This is the housing of a spring balancer that helps a robot's shoulder. It swings between two lugs, whose inner faces stand 251 mm either side of its centre line, on 60 mm pins with bushes 70 mm outside and 30 long. Take the pins' axis as zero. The lid closes the front at 265 mm ahead, with a 403.8 mm spigot 8 long and twelve M16 screws on a 452 circle. Springs of 396 mm outside diameter stand on that lid; a 390 mm plate, pulled by a central rod, presses them towards it with up to 54 kN. At its rearmost, where the springs still push with 24 kN, the plate's back comes to 592 mm behind the pins. During fitting a jack must reach the rod's end from the rear, and hold the rod out against 28 kN. Dust and splashes must stay out. One hundred are needed each year.

The springs push on the lid, and the pins hold the can, so the 54 kN runs only from the front flange to the two trunnions. In service the rear just encloses the springs. Until the rod is fixed to the arm, though, they press the plate on the rear wall with about 22 kN, and a jack braced on the port pulls at that wall with 28 kN. Even if all 28 kN bore on the port's edge, the wall, 23 mm thick, would see about 110 MPa, and ordinary ductile iron yields at 250. The springs stay loaded even with the rod free, so the lid may come off only in a press.

I cast it in ductile iron as one pot with its bosses, because a welded tube would need both bosses lined up and bored afterwards anyway. It is 905 mm long and 450 mm across. The wall is about 19 mm, where the load gives only 2 MPa; pouring sets that thickness, not strength.

Inside, only the mouth is bored, to 404 mm over 20 mm, for the lid's spigot. The rest stays as cast at 412 mm, clear of the springs. A 494 mm flange takes the lid's screws, at 4.5 kN each. The bosses end 248 mm from the centre, 3 mm short of each lug, and their bush seats are blind, which keeps dirt out. The rear wall leaves the plate 20 mm. It has a 110 mm port for the jack, with four M8 threads for a cover.

The model, in CadQuery:

```python
"""Balancer can."""

import math
import cadquery as cq

CAP_T = 6
CAN_D, CAN_BORE, CAN_FRONT, CAN_REAR, CAN_BOSS, CAN_PORT = 450, 404, -265, 640, 248, 110
BUSH_D = 70
BUSH_L = 30
LID_T = 30
THREADS = {8: 1.25, 16: 2}  # pitches


def tapped(m, length, grip):
    """The cutter for a screw's hole, drilled two and a half pitches deeper than its thread."""
    pitch = THREADS[m]
    thread = math.ceil(length - grip) + math.ceil(2 * pitch)
    r = (round(m - pitch - 0.01, 1) + 0.1 * (m == 8)) / 2
    depth = thread + math.ceil(2.5 * pitch)
    return (
        cq.Workplane("XZ")
        .polyline([(0, 0.5), (m / 2, 0.5), (m / 2, -thread), (r, -thread), (r, -depth), (0, -depth - 0.6 * r)])
        .close()
        .revolve(360, (0, 0, 0), (0, 1, 0))
        .val()
    )


r, inside = CAN_D / 2, CAN_BORE / 2

# corners (x, radius)
can = (
    cq.Workplane("XZ")
    .polyline([
        (CAN_FRONT + 1, inside), (CAN_FRONT, inside + 1), (CAN_FRONT, r + 22), (CAN_FRONT + 40, r + 22),
        (CAN_FRONT + 60, r), (CAN_REAR - 5, r), (CAN_REAR - 5, 90), (CAN_REAR, 90),
        (CAN_REAR, CAN_PORT / 2), (CAN_REAR - 28, CAN_PORT / 2), (CAN_REAR - 28, inside + 4),
        (CAN_FRONT + 20, inside + 4), (CAN_FRONT + 20, inside),
    ])
    .close()
    .revolve(360, (0, 0, 0), (1, 0, 0))
)
for x, rim, radius in [
    (CAN_FRONT + 40, r + 22, 6),
    (CAN_FRONT + 60, r, 30),
    (CAN_REAR - 5, r, 28),
    (CAN_REAR - 28, inside + 4, 14),
]:
    can = (
        can.edges("%CIRCLE")
        .filter(lambda e: abs(e.Center().x - x) < 0.01 and abs(e.radius() - rim) < 0.01)
        .fillet(radius)
    )

boss = (
    cq.Workplane("XY")
    .polyline([(0, CAN_BOSS), (62, CAN_BOSS), (70, CAN_BOSS - 50), (0, CAN_BOSS - 50)])
    .close()
    .revolve(360, (0, 0, 0), (0, 1, 0))
    .cut(cq.Workplane("YZ").circle((CAN_BORE + 6) / 2).extrude(100, both=True))
)

# a bored seat with a lead-in
seat = (
    cq.Workplane("XY")
    .polyline([
        (0, CAN_BOSS - BUSH_L), (BUSH_D / 2, CAN_BOSS - BUSH_L), (BUSH_D / 2, CAN_BOSS - 1),
        (BUSH_D / 2 + 1, CAN_BOSS), (BUSH_D / 2 + 1, CAN_BOSS + 1), (0, CAN_BOSS + 1),
    ])
    .close()
    .revolve(360, (0, 0, 0), (0, 1, 0))
)

can = can.union(boss).union(boss.mirror("XZ")).cut(seat).cut(seat.mirror("XZ"))

lid_tap = tapped(16, 55, LID_T)
lid_holes = (
    cq.Workplane("ZY", origin=(CAN_FRONT, 0, 0))
    .polarArray(226, 15, 360, 12)
    .eachpoint(lambda loc: lid_tap.moved(loc), True)
)

port_tap = tapped(8, 20, CAP_T)
port_holes = (
    cq.Workplane("YZ", origin=(CAN_REAR, 0, 0))
    .polarArray(70, 45, 360, 4)
    .eachpoint(lambda loc: port_tap.moved(loc), True)
)

result = can.cut(lid_holes).cut(port_holes)
```
